An air motor sits in the open lower end of a sander's head, and this part must hold it in. Take the motor's lower face as datum, up positive.

- Motor plate: 39.98 mm across; a 28 mm bearing lies flush in its middle.
- Head: male thread M45 x 1 from +5.5 to +11.5 mm; its shoulder, 49 mm across, is at +13.5.
- Rotating disc holder: a 16 mm neck runs down the axis and widens to 35 mm at −16.5.

Air pressure can push the motor's plates apart with up to 0.63 MPa × 804 mm² = 510 N. The part must clamp the motor, not the head. Service staff undo it with an open spanner. It works in steel and paint dust. We need 20,000 a year.

The clamp must land on the motor, so the ring's top stops 0.5 mm short of the head's shoulder. A 3 mm lip with a 24 mm hole bears on the plate, overlaps the bearing's outer ring and clears the 16 mm neck.

The M45 x 1 thread engages over 5 mm, five turns. At 510 N, shear over half that length is 510 / (π × 45 × 2.5) = 1.4 MPa, so the thread is ample. Nothing in the ring's shape keeps it from working loose as the sander shakes, and a loose ring would let the motor drop with its disc turning. It therefore goes on with low-strength thread locker, which the spanner can still break. At each service the staff clean both threads and put on fresh locker before the ring goes back.

I turn the ring from free-cutting steel 11SMnPb30 and blacken it. The thread runs into a relief at its inner end, so the tool has room to stop. Below the lip a skirt reaches to −15 mm, 1.5 mm above the holder, and carries four milled flats, 38 mm across, for the spanner. Outside, the ring curves out to 51.6 mm, just past the head.

The model, in OpenSCAD:

```openscad
// Lock ring, drawn in its place in the sander: the motor's lower face is at z = 65, up positive.

$fn = 192;
eps = 0.01;

MOTOR_Z = 65;
RING_Z = 50;
RING_TOP = 78;
RING_R = 25.8;
RING_FLATS = 38;
RING_FLAT_TOP = 63;
NOSE_D = 45;  // thread M45 x 1, put on with low-strength thread locker
NOSE_Z = 70.5;
RING_RELIEF_D = 45.4;
RING_SEAT_D = 40.5;
RING_MOUTH_D = 32;
RING_LIP_D = 24;
RING_LIP_Z = MOTOR_Z - 3;
RING_INSIDE = [
    [NOSE_D / 2, RING_TOP],
    [NOSE_D / 2, NOSE_Z + 1],
    [RING_RELIEF_D / 2, NOSE_Z + 1],
    [RING_RELIEF_D / 2, NOSE_Z - 1],
    [RING_SEAT_D / 2, NOSE_Z - 1],
    [RING_SEAT_D / 2, MOTOR_Z],
    [RING_LIP_D / 2, MOTOR_Z],
    [RING_LIP_D / 2, RING_LIP_Z],
    [RING_MOUTH_D / 2, RING_LIP_Z],
    [RING_MOUTH_D / 2, RING_Z]
];

// points between a and b on an arc of radius r; it bulges to the left of a -> b, or to the right if r < 0
function arc_points(a, b, r, n = 16) =
    let (
        d = b - a,
        l = norm(d),
        s = sign(r),
        c = (a + b) / 2 + s * sqrt(r * r - l * l / 4) * [d.y, -d.x] / l,
        start = atan2(a.y - c.y, a.x - c.x),
        sweep = -s * 2 * asin(l / 2 / abs(r))
    )
    [for (i = [1 : n - 1])
        let (t = start + sweep * i / n)
        c + abs(r) * [cos(t), sin(t)]];

module ring() {
    rotate_extrude()
        polygon(concat(
            [[17.8, RING_Z], [18.4, RING_Z + 0.6], [19.3, 56]],
            arc_points([19.3, 56], [23, 65], 30),
            [[23, 65]],
            arc_points([23, 65], [25.3, 74.5], -20),
            [[25.3, 74.5], [RING_R, 75.5], [RING_R, RING_TOP - 1]],
            arc_points([RING_R, RING_TOP - 1], [RING_R - 1, RING_TOP], -1),
            [[RING_R - 1, RING_TOP]],
            RING_INSIDE
        ));
}

// four spanner flats
module flats() {
    translate([0, 0, RING_Z - eps])
        linear_extrude(RING_FLAT_TOP - RING_Z + eps)
            difference() {
                circle(30);
                square(RING_FLATS, center = true);
            }
}

difference() {
    ring();
    flats();
}
```
